A van's thin plastic rear bumper needs a firm bar behind it to be bonded to. The bar is carried by two aluminium tubes, each 40 mm wide, whose rear faces stand 300 mm to either side of the van's centreline. The bumper's inner wall lies 45 mm behind those faces, and an adhesive bead 5 mm thick and 16 mm high goes between. That wall is flat to about 400 mm from the centreline, then curves away. Somebody may step on or push the bumper with 1 kN at its middle. The place is open to spray from the road. One is needed per van, 60 a year.

The gap of 45 mm, less 5 mm of adhesive, leaves 40 mm for the bar. A 40 mm square tube fills it exactly and gives the bead a flat face with height to spare. At 760 mm long it ends 380 mm from the centreline, just inside the flat part of the wall, so the bond line is as long as the shape allows.

The supports are 600 mm apart. With 1 kN in the middle the moment is 1,000 x 600 / 4 = 150 N m. A 3 mm wall gives a section modulus of about 5,100 mm³, so the stress is 29 MPa. 6063-T6 carries that even where the welds have softened it, and it joins directly to the aluminium supports.

Two saw cuts make the part. It stays bare, since this alloy stands road spray.

CAD program (build123d, mm):

```python
"""Rear bumper pad."""

import math
from build123d import *

TUBE = 40
CUT = Mode.SUBTRACT


def side_view(x=0):
    """Sketch plane (y, z) that faces +x."""
    return Plane.YZ.offset(x)


def corner(before, at, after, radius):
    """Where a radius leaves the two edges of a corner, and the cosine of half the turn."""
    a, b = (before - at).normalized(), (after - at).normalized()
    half = math.radians(180 - a.get_angle(b)) / 2
    return at + a * radius * math.tan(half), at + b * radius * math.tan(half), math.cos(half)


def outline(points, plane=Plane.XY):
    """A sketch through corners (u, v) or (u, v, radius)."""
    spots, runs = [Vector(p[0], p[1]) for p in points], []
    for k, p in enumerate(points):
        if len(p) > 2 and p[2]:
            a, b, c = corner(spots[k - 1], spots[k], spots[(k + 1) % len(spots)], p[2])
            runs.append((a, ((a + b) / 2 + spots[k] * c) / (1 + c), b))
        else:
            runs.append((spots[k],))
    edges = [Edge.make_three_point_arc(*run) for run in runs if len(run) == 3]
    edges += [Edge.make_line(a[-1], b[0]) for a, b in zip(runs, runs[1:] + runs[:1]) if (a[-1] - b[0]).length > 1e-5]
    return Face(Wire(edges)).transform_shape(plane.reverse_transform)


def oblong(us, vs, r=0):
    return [(us[0], vs[0], r), (us[1], vs[0], r), (us[1], vs[1], r), (us[0], vs[1], r)]


def centred(u, v, w, h, r=0):
    return oblong((u - w / 2, u + w / 2), (v - h / 2, v + h / 2), r)


def slab(points, plane, amount, mode=Mode.ADD):
    extrude(outline(points, plane), amount=amount, dir=plane.z_dir, mode=mode)


def box_tube(w, h, wall, length, r=0):
    """Rectangular tube along x about the origin, w along y."""
    slab(centred(0, 0, w, h, r), side_view(-length / 2), length)
    slab(centred(0, 0, w - 2 * wall, h - 2 * wall, max(r - wall, 0)), side_view(-length / 2), length, CUT)


w = TUBE
h = TUBE
wall = 3
length = 760
r = 0

with BuildPart() as tube:
    box_tube(w, h, wall, length, r)

result = tube.part
```
